Under the front edge of a toy workbench's top runs an apron that joins the legs and carries a vise and a small bin. Positions are from the middle of its top edge: x to the right, then depth below.

- Frame length: 532 mm.
- Worktop: 6 mm dowels at x = ±215, standing 17 mm down into the apron.
- Legs, on the front face: 8 mm dowels, 25 long with 10 in the leg, at x = ±246, 9 and 41 down; M4 bolts at ±255.5, 17 and 37 down.
- Vise, axis at x = -156, 30 down: a block 140 x 54 is fixed to the front. A 28 mm ring travels through the apron on the axis, and two 10 mm rods slide through 48 mm either side, already guided by the block. Two 3.5 mm screws pass 26 mm either side.
- Bin: a 9 mm sleeve nut at x = 171, 20 down.
- A child leans on the top with 200 N anywhere along it.

Yearly need: 20,000.

Pine strip, 15 x 60 mm with edges rounded to R1, cut to 532 and drilled in a jig. The leg dowels set the thickness: 25 mm less the 10 in the leg leaves 15, so they fill the apron from face to face.

The vise sets the height. Its ring needs a 30 mm bore, 1 mm clear all round, and in a 60 mm apron that leaves 15 mm of wood above and below. The 54 mm block also gets its whole back on the wood for glue.

The rods get 12 mm holes. The block guides them already, and a second close fit would bind.

Strength is ample. With 200 N at midspan between legs 502 mm apart, the moment is 25 N m and the stress 2.8 MPa. With the load over the vise bore it is about 2 MPa.

The top dowel holes are 18 mm deep, 1 mm of room for glue. The faces that get glued are masked when the rest is varnished.

The model, in OpenSCAD:

```openscad
// Front apron.

$fn = 96;

SMALL_EDGE_R = 1;
PLAY = 0.5;
SCREW_HOLE = 4;
TIP_ROOM = 1;  // under the worktop dowels
M4_HOLE = 4.5;
SLEEVE_HOLE = 9.5;
DOWEL_D = 6;
DOWEL_L = 25;
DOWEL_IN_TOP = 8;
TOP_T = 12;
TOP_Z = 490;
FRAME_L = 532;
LEG_W = 30;
LEG_H = TOP_Z - TOP_T;
LEG_X = (FRAME_L - LEG_W) / 2;
APRON_T = 15;
FRONT_APRON_H = 60;
SIDE_T = 21;
SIDE_X = (FRAME_L - SIDE_T) / 2;
FRAME_BOLT_DROPS = [17, 37];
// two dowels hold each leg square to its apron
LEG_DOWEL_D = 8;
LEG_DOWEL_X = LEG_X - 5;
LEG_DOWEL_DROPS = [9, 41];
DOWEL_XS = [-215, 215];
BIN_X = 171;
BIN_Z = 405;
BIN_BOLT_H = 53;
VISE_X = -156;
VISE_Z = 448;
ROD_D = 10;
GUIDE_X = 48;
STOP_HOLE = 30;
GUARD_SCREW_X = 26;

eps = 0.01;

// Holes through the apron's thickness, at [x, z] points
module front_holes(d, points) {
    for (p = points)
        translate([p[0], 0, p[1]])
            rotate([90, 0, 0])
                cylinder(d = d, h = APRON_T + 2 * eps, center = true);
}

module long_apron(height) {
    dowel_depth = DOWEL_L - DOWEL_IN_TOP + TIP_ROOM;

    difference() {
        rotate([90, 0, 90])
            linear_extrude(height = FRAME_L, center = true)
                translate([0, -height / 2])
                    offset(r = SMALL_EDGE_R)
                        offset(delta = -SMALL_EDGE_R)
                            square([APRON_T, height], center = true);

        for (x = DOWEL_XS)
            translate([x, 0, -dowel_depth])
                cylinder(d = DOWEL_D, h = dowel_depth + eps);

        front_holes(M4_HOLE, [for (s = [-1, 1], drop = FRAME_BOLT_DROPS) [s * SIDE_X, -drop]]);
        front_holes(LEG_DOWEL_D, [for (s = [-1, 1], drop = LEG_DOWEL_DROPS) [s * LEG_DOWEL_X, -drop]]);
    }
}

z = VISE_Z - LEG_H;

difference() {
    long_apron(FRONT_APRON_H);
    front_holes(STOP_HOLE, [[VISE_X, z]]);
    front_holes(ROD_D + 4 * PLAY, [for (x = [-GUIDE_X, GUIDE_X]) [VISE_X + x, z]]);
    front_holes(SCREW_HOLE, [for (x = [-GUARD_SCREW_X, GUARD_SCREW_X]) [VISE_X + x, z]]);
    front_holes(SLEEVE_HOLE, [[BIN_X, BIN_Z + BIN_BOLT_H - LEG_H]]);
}
```
